At either end of a parcel conveyor, this part is the frame's right side and holds the end pulley, which a restarting belt pulls toward the next section with 2.5 + 5.4 = 7.9 kN on each bearing; 600 a year. Along from the joint and down from bed level, the 35 mm shaft lies at (511, 51) in a flange bearing with two M12 bolts 130 apart, shifts 12 for tracking and must lift out upward; a snub's M12 screw at (330, 105) also shifts 12, and M10 bolts take the deck at (40, 28), (220, 28) and a joint plate at (22, 140), (55, 140). The wall sits at bed level on M8 bolts at 70 and 420, 21.5 outside the frame's face; M10 bolts 170 down and 29.5 inside it take a cross tie at 586 and a support at 79 and 231, or 374 and 526. An M10 jack screw holds the bearing against the belt's pull; its lug, a separate piece, is welded to the frame's face at (400, 51). At the head, M8 bolts at 270 and 330 on the wall's line take a sensor bracket, whose cable passes a grommet in a 16 mm hole at (240, 90). An M5 screw at 25 on the support's line, tapped into this part, holds a floor guard. At the tail, a 5 mm tab that closes the corner beside that guard's lip, also a separate piece, is welded to the frame's inner face at the joint, from 62 to 155 down.

Everything here is fixed to one upright face or to a ledge above or below it, which suits a folded plate: 5 mm S235, laser-cut, with three flanges, the jack's lug and, at the tail, the guard's tab welded on, then powder-coated.

- **Shaft slot:** it is 56 wide and open at the top, so the pulley lifts out once the wall is off. A 35 shaft with 12 of travel keeps 4.5 clear on each side. The bearing bolts and the snub's screw have slots with the same travel. The bearing's slots run along the belt's pull, so the jack screw backs it: 7900 N / 58 mm² = 136 MPa in an M10.
- **Top flange:** it turns outward under the wall's bolts and stops at 460, short of the shaft slot.
- **Bottom flange:** it turns inward for support and cross tie. Both sets of support holes are cut, so one plate serves head and tail.
- **End flange:** the open slot leaves a free piece of web beyond it, and this outward flange stiffens its edge. It carries a row of six short slots.
- **Reliefs** are cut where the folds end, so that the sheet does not tear.

The model, in FreeCAD:

```python
"""Right end plate. X is across from the belt's middle, with the frame's face at 472.5; Y is along from the joint; Z is up from bed level, so depths are negative."""

import FreeCAD as App
import Part
from FreeCAD import Vector

M5 = 5
CLEAR = {4: 4.5, 5: 5.5, 6: 6.6, 8: 9, 10: 11, 12: 13.5, 16: 17.5}
OVAL_BOLTS = 130
END_L = 610
BED_X = 470
ROWS = (-28, -70)  # bolt rows in the bed's side
SEAT_X, SEAT_Y = 443, 76  # a support's bolts in the bottom flange: place across, and distance from the support's middle
WALL_T = 2.5
WALL_X = BED_X + WALL_T
PULLEY_R = 50.8
SHAFT_SLOT = 44
TRACKING = 12  # travel of a roller's end or an end pulley's bearing in its slots
END_T, END_D, END_FLANGE_X, FLANGE_X = 5, 170, 530, 420
END_PULLEY, END_SNUB = (515, -PULLEY_R), (330, -105)
END_TOP_L = 460
END_FACE_D = 150
END_CORNER = 20
END_SLOT_X, END_SLOT_Z, END_SLOT_PITCH, END_SLOTS, END_SLOT_TRAVEL = 502, -14, 24.5, 6, 6
END_SEATS = (155, 450)  # middle of the support at the head, at the tail
END_DECK_BOLTS = ((40, ROWS[0]), (220, ROWS[0]))
END_SPLICE_BOLTS = ((22, -140), (55, -140))
END_WALL_BOLTS, END_WALL_X = (70, 420), 494
END_GUARD_SCREW = 25
GROMMET, GROMMET_D = (240, -90), 16
END_TIE_Y = 586
JACK_SLOTS = (END_PULLEY[0] - 4, END_PULLEY[1])  # middle of a bearing's travel; the belt holds it back against its jack
EYE_BRACKET_Y = 300
EYE_BOLTS = (EYE_BRACKET_Y - 30, EYE_BRACKET_Y + 30)


def folded(points, t):
    """Section of a sheet with one square bend to the left, one face on the line through points and its metal to the left; the inner radius is t."""
    start, corner, end = [Vector(*p) for p in points]
    u = (start - corner).normalize()
    v = (end - corner).normalize()
    centre = corner + (u + v) * (2 * t)
    middle = (u + v).normalize()
    curves = [
        Part.LineSegment(start, centre - v * (2 * t)),
        Part.Arc(centre - v * (2 * t), centre - middle * (2 * t), centre - u * (2 * t)),
        Part.LineSegment(centre - u * (2 * t), end),
        Part.LineSegment(end, end + u * t),
        Part.LineSegment(end + u * t, centre - u * t),
        Part.Arc(centre - u * t, centre - middle * t, centre - v * t),
        Part.LineSegment(centre - v * t, start + v * t),
        Part.LineSegment(start + v * t, start),
    ]
    return Part.Face(Part.Wire([c.toShape() for c in curves]))


def outline(*points):
    """A polygon."""
    return Part.Face(Part.makePolygon([Vector(*p) for p in (*points, points[0])]))


def holes(points, d, travel=0, angle=0):
    """Round holes, or slots in which a bolt has that travel."""
    r, h = d / 2, travel / 2
    if travel:
        curves = [
            Part.LineSegment(Vector(-h, -r, 0), Vector(h, -r, 0)),
            Part.Arc(Vector(h, -r, 0), Vector(h + r, 0, 0), Vector(h, r, 0)),
            Part.LineSegment(Vector(h, r, 0), Vector(-h, r, 0)),
            Part.Arc(Vector(-h, r, 0), Vector(-h - r, 0, 0), Vector(-h, -r, 0)),
        ]
        wire = Part.Wire([c.toShape() for c in curves])
        wire.rotate(Vector(0, 0, 0), Vector(0, 0, 1), angle)
    else:
        wire = Part.Wire(Part.makeCircle(r))
    return Part.makeCompound([Part.Face(wire.translated(Vector(*p))) for p in points])


def side(x):
    """The upright plane along the belt at x; its sketches are in y and z."""
    return App.Placement(Vector(x, 0, 0), App.Rotation(Vector(1, 1, 1), 120))


def across(y):
    """The upright plane across the belt at y; its sketches are in x and z, and it faces -Y."""
    return App.Placement(Vector(0, y, 0), App.Rotation(Vector(1, 0, 0), 90))


def flat(z):
    return App.Placement(Vector(0, 0, z), App.Rotation())


def extruded(plane, profile, depth):
    """A profile drawn on a plane and extruded along the plane's normal."""
    return profile.extrude(Vector(0, 0, depth)).transformed(plane.toMatrix())


def seat_holes(places, ties=()):
    return holes([(SEAT_X, y) for y in (*[p + d for p in places for d in (-SEAT_Y, SEAT_Y)], *ties)], CLEAR[10])


inner, bend = WALL_X - END_T, 2 * END_T
nose = END_L - bend
web = [(0, -bend), (END_TOP_L + END_T, -bend), (END_TOP_L + END_T, 0), (nose, 0), (nose, bend - END_D), (0, bend - END_D)]
slots = [(END_SLOT_X, END_SLOT_Z - k * END_SLOT_PITCH) for k in range(END_SLOTS)]

plate = extruded(side(inner), outline(*web), END_T)
plate = plate.multiFuse([
    extruded(across(0), folded([(END_FLANGE_X, 0), (inner, 0), (inner, -2 * bend)], END_T), -END_TOP_L),
    extruded(across(0), folded([(FLANGE_X, -END_D), (WALL_X, -END_D), (WALL_X, 2 * bend - END_D)], END_T), -nose),
    extruded(flat(0), folded([(END_FLANGE_X, END_L), (inner, END_L), (inner, nose - bend)], END_T), -END_FACE_D),
]).removeSplitter()

corner = outline((END_FLANGE_X - END_CORNER, -END_FACE_D), (END_FLANGE_X, -END_FACE_D), (END_FLANGE_X, END_CORNER - END_FACE_D))
plate = plate.cut(extruded(across(END_L), corner, END_T))
plate = plate.cut(extruded(across(END_L), holes(slots, CLEAR[8], END_SLOT_TRAVEL), END_T))
for cut in (
    holes([(JACK_SLOTS[0], 0)], SHAFT_SLOT + TRACKING, 2 * PULLEY_R, 90),  # with the walls off, the pulley lifts out
    holes([(JACK_SLOTS[0] + d, JACK_SLOTS[1]) for d in (-OVAL_BOLTS / 2, OVAL_BOLTS / 2)], CLEAR[12], TRACKING),  # UCFL207
    holes([END_SNUB], CLEAR[12], TRACKING),
    holes([*END_DECK_BOLTS, *END_SPLICE_BOLTS], CLEAR[10]),
    holes([GROMMET], GROMMET_D),
    holes([(END_TOP_L + END_T / 2, -bend)], END_T, END_T, 90),  # bend reliefs
    holes([(nose, -END_FACE_D - END_T / 2)], END_T, END_T),
):
    plate = plate.cut(extruded(side(inner), cut, END_T))
plate = plate.cut(extruded(flat(0), holes([(END_WALL_X, y) for y in (*END_WALL_BOLTS, *EYE_BOLTS)], CLEAR[8]), -END_T))
plate = plate.cut(extruded(flat(-END_D), seat_holes(END_SEATS, [END_TIE_Y]), END_T))
plate = plate.cut(extruded(flat(-END_D), holes([(SEAT_X, END_GUARD_SCREW)], M5), END_T))

result = plate.removeSplitter()
Part.show(result)
```
